Two upright clear sheets link a timber rail to a frame outside it. Each is held to the rail by a single screwed angle, so it can twist. A spacer is wanted between them.

Datum: the rail's top face, its outer edge, and the middle between the sheets.

- The sheets are annealed cast acrylic, 5 mm thick within 0.5 mm. Their outer sides lie against the angles at ±100 mm, so their facing sides are at ±95 mm, within 0.5 mm. Over the rail they reach from the outer edge to 37.5 mm inward, and 20 mm up.
- The angles' screws leave 0.5 mm of play for setting the sheets, 0.25 mm either way.
- A screw head stands on each facing side, 25 mm inward, from 9 to 15 mm up.
- Side pull between the sheets is about 10 N.
- Visitors see this joint, so it should stay clear.
- Needed: four a year, indoors.

This is a flat spacer that lies on the rail and is cemented to both sheets. Clear acrylic bonds to them and stays out of sight. A rectangle cut by laser from 5 mm sheet is enough, if it is annealed before it is cemented: the laser leaves stress in the cut ends, and cement would craze them.

It is 189 mm long, 1 mm less than the nominal gap. A strip of the full 190 mm would be up to 0.5 mm too long: sheets 5.5 mm thick leave 189 mm, and their angles can shift by 0.25 mm each, which opens it only to 189.5 mm. Between the thinnest sheets, 191 mm apart, the angles close the gap to 190.5 mm, and a gap-filling acrylic cement takes up the last 0.75 mm at each end. It is 20 mm wide, starting at the rail's outer edge, so both ends land wholly on the sheets. Each bond is 5 × 20 = 100 mm², and 10 N puts 0.1 MPa on it. The strip lies 4 mm lower than the screw heads and 2 mm outward of them, which leaves room for a key.

It has no holes. The rail supports it and the cement holds it, so a screw would add only a place for a crack to start.

The model, in FreeCAD:

```python
"""Rail strip."""

import FreeCAD as App
import Part
from FreeCAD import Vector

T = 50                      # planed pine, square
HALF = T / 2
SHEET = 5
SHEET_OVER = 0.5            # by which the thickest sheet exceeds that
PORTAL_S = 125
PORTAL_GAP = 2 * PORTAL_S - T

width = HALF - 5
length = PORTAL_GAP - 2 * (SHEET + SHEET_OVER)      # fits between the thickest sheets; cement fills the rest

result = Part.makeBox(width, length, SHEET, Vector(-width, -length / 2, 0))
Part.show(result)
```
